The bracket joins a jack's upright tube to the swivel plate on a trailer. Datum: the pivot's axis on the face of that plate.

The plate has a cup for a nose 46 mm across at its tip and 9 mm deep with 70° flanks; the jack's weight hangs there and the jack turns on it. The pivot bolt's bushing is 19.05 mm across. A 12.7 mm locking pin passes 38 mm across and 38 mm up. The pin's outer guide is a separate steel tab, 22 mm wide and 5 mm thick, that joins the bracket 31 mm off the plate with its top face 60 mm above the pivot.

The jack's tube is 57.15 mm in diameter, with its axis 62 mm off the plate. It pushes up with 8.9 kN, so there is a moment of 550 N·m as well. Outdoors; 50,000 a year.

Weight and moment both have to get from a round tube into a round cup. One drawn pan does it: S355MC, 5 mm thick, 116 × 120 mm, with the cup pressed out of its web.

The top and bottom walls rise 45 mm as flanges and are scalloped to the tube. They lie 115 mm apart between centres, so 550 N·m becomes 4.8 kN at each. Along the sides an 11 mm lip with closed corners stiffens the web. The inside bends at the walls equal the thickness and those at the cup are 3 mm, which this steel still forms.

The top flange is cut back to 31 mm where the tab joins. The pin's hole is 13.2 mm, for play, and is drilled in line with the tab's once that is on. The pivot's hole is 19.3 mm, which gives the bushing 0.25 mm of play. At 19.05 mm, the same as the bushing, it would leave none to turn on.

The weak spot is the skin near the cup. At 8.9 kN it is estimated to peak at 430 to 460 MPa, above the yield of 355, though only locally. That needs a load test.

The model, in CadQuery:

```python
"""Swivel bracket. A drawn pan. The web's back lies on z = 0, the flanges rise toward the tube, the pin's tab is at +y."""

import cadquery as cq
from math import radians, tan

INCH = 25.4
TUBE_D = 2.25 * INCH
TUBE_R = TUBE_D / 2
BRACKET_W, BRACKET_H, BRACKET_BACK, LIP_H = 116, 120, 62, 11
BRACKET_T, BRACKET_BEND = 5, 5
FLANGE_W, FLANGE_H, FLANGE_CORNER, FLANGE_ROOT = 98, 45, 14, 2.5
CUP_D, CUP_H, CUP_SLOPE, CUP_BLEND = 46, 9, 70, 3  # nests in the cup of the trailer's swivel plate
PIVOT_HOLE = 19.3  # turns on the 19.05 bushing of a 1/2 in pivot bolt
OUTER_BEND = BRACKET_BEND + BRACKET_T
TAB_H = 51
TAB_ROOT = TAB_H - OUTER_BEND - 2 * BRACKET_T  # the tab would lock the pan on its punch, so it is welded in flush here
PULL_HOLE = 13.2
PULL_AT = 38  # sideways and upward from the pivot
TAB_W = FLANGE_W - 2 * PULL_AT


def pan(inset=0):
    """The solid that the bracket's back bounds, moved in by inset."""
    floor = CUP_D / 2 - inset * tan(radians(CUP_SLOPE / 2))
    corners = [(floor, inset - CUP_H), (floor + CUP_H / tan(radians(CUP_SLOPE)), inset)]
    body = (
        cq.Workplane("XY", origin=(0, 0, inset))
        .box(BRACKET_W - 2 * inset, BRACKET_H - 2 * inset, BRACKET_BACK, centered=(True, True, False))
        .edges("|Z or <Z")
        .fillet(OUTER_BEND - inset)
    )
    cup = cq.Sketch().polygon(
        [
            (0, inset - CUP_H),
            *corners,
            (CUP_D, inset),
            (CUP_D, OUTER_BEND),
            (0, OUTER_BEND),
            (0, inset - CUP_H),
        ]
    )
    for corner, radius in zip(corners, (CUP_BLEND + BRACKET_T - inset, CUP_BLEND + inset)):
        cup = cup.reset().vertices(cq.selectors.NearestToPointSelector(corner)).fillet(radius)
    return body.union(cq.Workplane("XZ").placeSketch(cup.reset()).revolve())


trim = (
    cq.Sketch()
    .polygon(
        [
            (-BRACKET_W, -LIP_H),
            (BRACKET_W, -LIP_H),
            (BRACKET_W, LIP_H),
            (FLANGE_W / 2, LIP_H),
            (FLANGE_W / 2, FLANGE_H),
            (-FLANGE_W / 2, FLANGE_H),
            (-FLANGE_W / 2, LIP_H),
            (-BRACKET_W, LIP_H),
            (-BRACKET_W, -LIP_H),
        ]
    )
    .vertices(cq.selectors.BoxSelector((-FLANGE_W, 0, -1), (FLANGE_W, 2 * LIP_H, 1)))
    .fillet(FLANGE_ROOT)
    .reset()
    .vertices(">Y")
    .fillet(FLANGE_CORNER)
    .reset()
    .push([(0, BRACKET_BACK)])
    .circle(TUBE_R, mode="s")
    .reset()
)

# seat of the tab
seat = cq.Workplane("XY", origin=(PULL_AT - TAB_W / 2, 0, TAB_ROOT)).box(
    BRACKET_W, BRACKET_H, FLANGE_H, centered=False
)

bracket = (
    pan()
    .cut(pan(BRACKET_T))
    .intersect(cq.Workplane("XZ").placeSketch(trim).extrude(BRACKET_H, both=True))
    .cut(seat)
)

result = (
    bracket.copyWorkplane(cq.Workplane("XY"))
    .circle(PIVOT_HOLE / 2)
    .moveTo(PULL_AT, PULL_AT)
    .circle(PULL_HOLE / 2)
    .cutThruAll()
)
```
